A robot's wrist bracket hangs beside the forearm and swings on this part. Positions run along the pivot axis from the forearm hub's near face, positive into the hub.

- Bracket: a 25 mm bore from -32 to -2. Outside it, a 46.97 mm recess runs to -46; a cap fills the recess from -46 to -40.
- A 6 mm dowel stands 7 mm out of the recess floor, 18 mm off the axis, to stop rotation.
- A hardened seal sleeve, 25 mm bore, from -2 to 10.
- Taper roller bearings, 25 mm bore, at 10 to 25 and 31 to 46, with spacers between.
- A self-locking nut M25 × 1.5, 7 mm thick, bears on the last bearing at 46 and sets everything tight.
- An end cap starts at 57.
- Worst loads, square to each other: 7.5 kN across the axis at 38 and at -80.
- 300 are made yearly.

One nut has to clamp bracket, sleeve and both bearings, so the shaft needs a head at the other end. The head is 46 mm across and 7 mm thick, and lies in the bracket's recess with 1 mm left under the cap. A 6.3 mm hole in it takes the dowel loosely: the bore centres the shaft, and the dowel only stops it turning.

The worst loads bend the shaft most near the first bearing: at 12, 7.5 kN × 26 mm and 7.5 kN × 92 mm make 717 N m together. At 25 mm diameter that is 467 MPa, within tempered 42CrMo4.

The shaft is turned from bar and ground to one diameter from the head to the thread, so bracket, sleeve and bearings share one axis. A relief 3 mm wide before 46 lets the thread run out and the nut reach the bearing. The end at 55 stays clear of the end cap.

The model, in FreeCAD:

```python
"""Wrist shaft."""

import math
import FreeCAD as App
import Part
from FreeCAD import Vector

LEAD_IN = 0.5
DOWEL_D = 6
DOWEL_LOOSE = DOWEL_D + 0.3
PIVOT_SHAFT = 25
TAPER_W = 15
FIRST_BEARING = 10
SPACER_L, SHIM_T = 5.5, 0.5  # the shim is chosen at assembly, and sets the bearings' preload
SECOND_BEARING = FIRST_BEARING + TAPER_W + SPACER_L + SHIM_T
NUT_SEAT = SECOND_BEARING + TAPER_W
PIVOT_END = 55
NUT_RELIEF = 3
RELIEF_DEPTH = 1.2
TIP_FRONT = 38
WRIST_HEAD_SEAT = 70
WRIST_HEAD_D, WRIST_HEAD_T, WRIST_DOWEL = 46, 7, (0, -18)


def half_section(*points):
    """The section of a turned piece, as (radius, z); a third number chamfers that corner."""
    corners = [Vector(r, 0, z) for r, z in chamfered(points)]
    return Part.Face(Part.makePolygon(corners + corners[:1]))


def chamfered(points):
    corners = []
    for k, (r, z, *size) in enumerate(points):
        for other in (points[k - 1], points[(k + 1) % len(points)]) if size else ():
            step = size[0] / math.dist((r, z), other[:2])
            corners.append((r + (other[0] - r) * step, z + (other[1] - z) * step))
        corners += [] if size else [(r, z)]
    return corners


def journal(shoulder, stock):
    """The end of a pivot shaft in its hub's frame: the bearings' seat, ground h6, a relief, and the M25 x 1.5 thread of the lock nut."""
    r = PIVOT_SHAFT / 2
    return [(r + stock, shoulder), (r + stock, NUT_SEAT - NUT_RELIEF), (r - RELIEF_DEPTH, NUT_SEAT - NUT_RELIEF), (r - RELIEF_DEPTH, NUT_SEAT), (r, NUT_SEAT), (r, PIVOT_END, RELIEF_DEPTH)]


WRIST_HEAD = TIP_FRONT - WRIST_HEAD_SEAT
WRIST_SHAFT_HOLE = (WRIST_DOWEL[0], -WRIST_DOWEL[1])


def wrist_shaft_section(stock=0.0):
    return [(0, WRIST_HEAD - WRIST_HEAD_T), (WRIST_HEAD_D / 2, WRIST_HEAD - WRIST_HEAD_T, LEAD_IN), (WRIST_HEAD_D / 2, WRIST_HEAD, LEAD_IN), *journal(WRIST_HEAD, stock), (0, PIVOT_END)]


shaft = half_section(*wrist_shaft_section()).revolve(Vector(0, 0, 0), Vector(0, 0, 1), 360)
hole = Part.makeCylinder(DOWEL_LOOSE / 2, WRIST_HEAD_T + 2, Vector(*WRIST_SHAFT_HOLE, WRIST_HEAD - WRIST_HEAD_T - 1))

result = shaft.cut(hole)
Part.show(result)
```
